An air motor turns the hollow spindle of a pipe-blasting head through one pair of spur gears, and this is the larger one. The shafts are parallel and 54 mm apart, and the spindle must turn at a third of the motor shaft's speed. The mating pinion, on a 10 mm shaft, will be cut to suit. The spindle's seat is 34.97 mm across, with a 38 mm shoulder at one end and a key 6 mm wide and 12 long with round ends, standing 2.5 mm proud. From the shoulder there are 18 mm for the gear and whatever holds it endways, and the greased room round it has a radius of 43.2 mm. Torque at the spindle reaches 34 Nm at start, and speed 70 rpm. Make 120 a year.

At 3:1 on 54 mm centres the pitch diameters are 81 and 27 mm. Module 1.5 gives whole numbers, 54 and 18 teeth, and 18 is just enough for a pinion without undercut at 20°. Module 2 would ask for 13.5 teeth.

The starting torque puts 34/0.0405 = 840 N on the teeth. With a face 14 mm wide and a form factor of 0.4 that makes 840/(14 × 1.5 × 0.4) = 100 MPa at the root, modest for C45. Fourteen leaves 4 mm of the axial room for a circlip. The tips stand at 84 mm, 1.2 clear of the wall.

The keyway is 6 wide and 2.8 deep in the hub. The key's straight 6 mm carries 1.9 kN at about 130 MPa.

The blank stays a plain disc: turned, broached, then hobbed, which needs only a standard cutter.  A backlash allowance of 0.08 mm goes into the tooth gaps.

The part in build123d (millimetres):

```python
"""Gear."""

from math import acos, cos, hypot, pi, radians, sin, tan
from build123d import *

EDGE = 0.5  # the usual chamfer
MODULE = 1.5
GEAR_TEETH = 54
PRESSURE_ANGLE = 20
BACKLASH = 0.08
GEAR_WIDTH = 14
GEAR_BORE = 35
GEAR_KEY = 6
KEYWAY_DEPTH = {6: 2.8, 3: 1.4}  # in the hub


def chamfered(corners):
    """The closed outline (diameter, z) through corners (diameter, z[, chamfer])."""
    points = []
    for before, (d, z, *cut), after in zip(corners[-1:] + corners[:-1], corners, corners[1:] + corners[:1]):
        if not cut:
            points.append((d, z))
            continue
        for to in (before, after):
            share = cut[0] / hypot((to[0] - d) / 2, to[1] - z)
            points.append((d + (to[0] - d) * share, z + (to[1] - z) * share))
    return points


def half_section(corners):
    """The sketch that a round piece is revolved from."""
    with BuildSketch(Plane.XZ) as section:
        with BuildLine():
            Polyline([(d / 2, z) for d, z in chamfered(corners)], close=True)
        make_face()
    return section.sketch


def tooth_gap(teeth):
    """The gap between two involute teeth, on +x."""
    pitch_r = MODULE * teeth / 2
    base_r, root_r, out_r = pitch_r * cos(radians(PRESSURE_ANGLE)), pitch_r - 1.25 * MODULE, pitch_r + 1.25 * MODULE

    def involute(r):
        roll = acos(min(base_r / r, 1))
        return tan(roll) - roll

    def flank(r):
        angle = (pi * MODULE / 2 + BACKLASH) / (2 * pitch_r) - involute(pitch_r) + involute(r)
        return r * cos(angle), r * sin(angle)

    start = max(base_r, root_r)
    points = [flank(start + (out_r - start) * (k / 5) ** 1.5) for k in range(6)]
    with BuildSketch() as gap:
        with BuildLine():
            Spline(points)
            if root_r < base_r:
                Line(flank(root_r), points[0])
            mirror(about=Plane.XZ)
            for x, y in (flank(root_r), points[-1]):
                Line((x, y), (x, -y))
        make_face()
        fillet(gap.vertices().group_by(Axis.X)[0], 0.38 * MODULE)
    return gap.sketch


def gear_blank(teeth, width, bore):
    tip = MODULE * (teeth + 2)
    return [(bore, width, EDGE), (tip, width), (tip, 0), (bore, 0, EDGE)]


teeth = GEAR_TEETH
width = GEAR_WIDTH
bore = GEAR_BORE
key = GEAR_KEY

gap = tooth_gap(teeth)
with BuildPart() as part:
    revolve(half_section(gear_blank(teeth, width, bore)), Axis.Z)
    with BuildSketch():
        with PolarLocations(0, teeth, start_angle=180 / teeth):
            add(gap)
        Rectangle(bore / 2 + KEYWAY_DEPTH[key], key, align=(Align.MIN, Align.CENTER))
    extrude(amount=width, mode=Mode.SUBTRACT)

result = part.part
```
